Three clamps hold a servo motor's resolver stator in its seat, and must let it turn for alignment while they are loose; with 1,000 motors a year that makes 3,000. The stator's rim is 52.4 mm across and stands 2 mm above the boss that carries the clamps' M3 threads, which lie on a 59.2 mm circle, and behind the rim the stator steps down to 48.5 mm. A plastic shield over the stator leaves openings 7.6 mm wide that end 2.5 mm behind the rim's face, and the place is dry but warm.

A bent or milled finger would have to be held straight while its screw is tightened. A round clamp works at any angle, and it can be turned, drilled and parted off from bar in one set-up. It is free-cutting steel, zinc plated.

The head is 10 mm across and 2 mm thick. It overlaps the stator's rim by 1.6 mm and stops 0.35 mm short of the step, and its top stays 0.5 mm inside the shield's opening. Below it, a 6 mm heel stands beside the rim with 0.4 mm of room.

The heel is 1.85 mm long against a rim 2 mm high. The head therefore meets the stator first, and the screw's force cannot be lost on the boss. On tightening, the clamp tips slightly until the heel's outer edge supports it.

CAD program (build123d, mm):

```python
"""Resolver clamp."""

import math
from build123d import *

CLEARANCE = {3: 3.4, 4: 4.5, 5: 5.5}
WEB_Z = 18
WEB_T = 6
RESOLVER_BOSS_Z = 38
RESOLVER_BODY_L = 16
CLAMP_D = 10
CLAMP_T = 2
HEEL_D = 6
HEEL_GAP = 0.15  # the head meets the stator's rim first; tightened, the clamp tips onto its heel's outer edge
HEEL_L = WEB_Z + WEB_T + RESOLVER_BODY_L - RESOLVER_BOSS_Z - HEEL_GAP


def outline(points, plane=Plane.XY):
    """A sketch through points (x, y) or (x, y, corner radius)."""
    with BuildSketch(plane) as sketch:
        Polygon(*[p[:2] for p in points], align=None)
        for radius in {p[2] for p in points if len(p) > 2}:
            corners = [p[:2] for p in points if p[2:] == (radius,)]
            fillet([v for v in sketch.vertices() if any(math.dist((v.X, v.Y), c) < 1e-5 for c in corners)], radius)
    return sketch.sketch


def half_section(points):
    """A sketch through points (radius, z), to be revolved."""
    return outline(points, Plane.XZ)


with BuildPart() as clamp:
    revolve(half_section([(0, 0), (HEEL_D / 2, 0), (HEEL_D / 2, HEEL_L), (CLAMP_D / 2, HEEL_L), (CLAMP_D / 2, HEEL_L + CLAMP_T), (0, HEEL_L + CLAMP_T)]), Axis.Z)
    Hole(CLEARANCE[3] / 2)

result = clamp.part
```
